A 24,000 rpm vacuum pump needs a seat for its lower spindle bearing, a 6002, under the base plate. Heights are from the plate's underside.

The plate has a 42 mm bore, 9 mm deep. On a 52 mm circle round it, three M4 threads alternate with three 4.5 mm oil drains. The bearing is 32 mm outside and lies from −6 to +3 mm. It touches rubber only: two rings of 2 mm cord round it, with 0.1 mm of sideways travel, and 29 x 1.5 mm rings above and below, in 1.2 mm gaps.

A cap with a 32.12 mm spigot closes the seat at −9 mm and takes the downward load. The shaft above is 17 mm thick. Oil from the plate's floor must run down through the bearing. The sump around the seat has a 66 mm bore. It reaches 100 °C. Annual quantity is 300.

The bearing goes in from below, so the seat is a flanged bush, open at the foot and with a lip at the top. It is turned from 6061-T6, with bore and spigot cut in one chucking to keep them true.

The bore is 32.2 mm for the 0.1 mm of travel. Two grooves, 35.4 mm in diameter, squeeze the 2 mm rubber by 15%. The lip starts 1.2 mm above the bearing and squeezes the upper thrust ring by 20%. Its 27 mm opening backs that ring and leaves 5 mm round the shaft, where oil falls into the bearing.

A spigot of 41.92 mm rises 7 mm into the plate's 9 mm floor. It ends 2 mm below the floor's edge, so oil does not dam up behind it.

The 62 mm flange passes the sump's bore with 2 mm to spare. Of its six 4.5 mm holes, three take the M4 screws and three continue the plate's drains.

The part in OpenSCAD (millimetres):

```openscad
// Lower seat. The outer ring lies in two dampers, between a thrust ring under the lip and one on the cap
// The part's z = 0 is the flange's foot, 9 mm below the plate's underside
// LEG_H (the plate's underside) and the Z_ values are heights above the floor the pump stands on

$fn = 96;
eps = 0.01;

SLIP = 0.08;
EDGE = 0.5;
CAP_SCREW_CLEAR = 4.5;
LEG_H = 70;
LOW_BEARING_D = 32;
LOW_BEARING_WIDTH = 9;
SEAT_PLAY = 0.2;
DAMPER_GROOVE = [2.5, 1.7];  // width, depth
LOW_DAMPERS = [2.5, 6.5];
THRUST_GAP = 1.2;
SEAT_SPIGOT = 42;
SEAT_D = 62;
SEAT_T = 9;
SEAT_H = 16;
SEAT_PCD = 52;
LIP_D = 27;
Z_LOW_BEARING = 64;
Z_SEAT = LEG_H - SEAT_T;

bearing = Z_LOW_BEARING - Z_SEAT;

module body() {
    spigot_r = (SEAT_SPIGOT - SLIP) / 2;
    rotate_extrude()
        polygon([
            [0, 0],
            [SEAT_D / 2, 0],
            [SEAT_D / 2, SEAT_T],
            [spigot_r, SEAT_T],
            [spigot_r, SEAT_H - EDGE],
            [spigot_r - EDGE, SEAT_H],
            [0, SEAT_H]
        ]);
}

module bearing_recess() {
    d = LOW_BEARING_D + SEAT_PLAY;
    translate([0, 0, -eps])
        cylinder(d = d, h = bearing + LOW_BEARING_WIDTH + THRUST_GAP + eps);
    translate([0, 0, -eps])
        cylinder(d1 = d + 2 * (EDGE + eps), d2 = d, h = EDGE + eps);
}

// The bearings are carried on rubber only, so the rotor passes its critical speeds on the way up
module damper_grooves(d, heights) {
    width = DAMPER_GROOVE[0];
    depth = DAMPER_GROOVE[1];
    for (z = heights)
        translate([0, 0, z - width / 2])
            cylinder(d = d + 2 * depth, h = width);
}

// Three seat screws, with three drains between them
module seat_and_drain_holes() {
    for (a = [0:60:300])
        rotate([0, 0, a])
            translate([SEAT_PCD / 2, 0, -eps])
                cylinder(d = CAP_SCREW_CLEAR, h = SEAT_T + 2 * eps);
}

difference() {
    body();
    translate([0, 0, -eps])
        cylinder(d = LIP_D, h = SEAT_H + 2 * eps);
    bearing_recess();
    damper_grooves(LOW_BEARING_D, [for (z = LOW_DAMPERS) bearing + z]);
    seat_and_drain_holes();
}
```
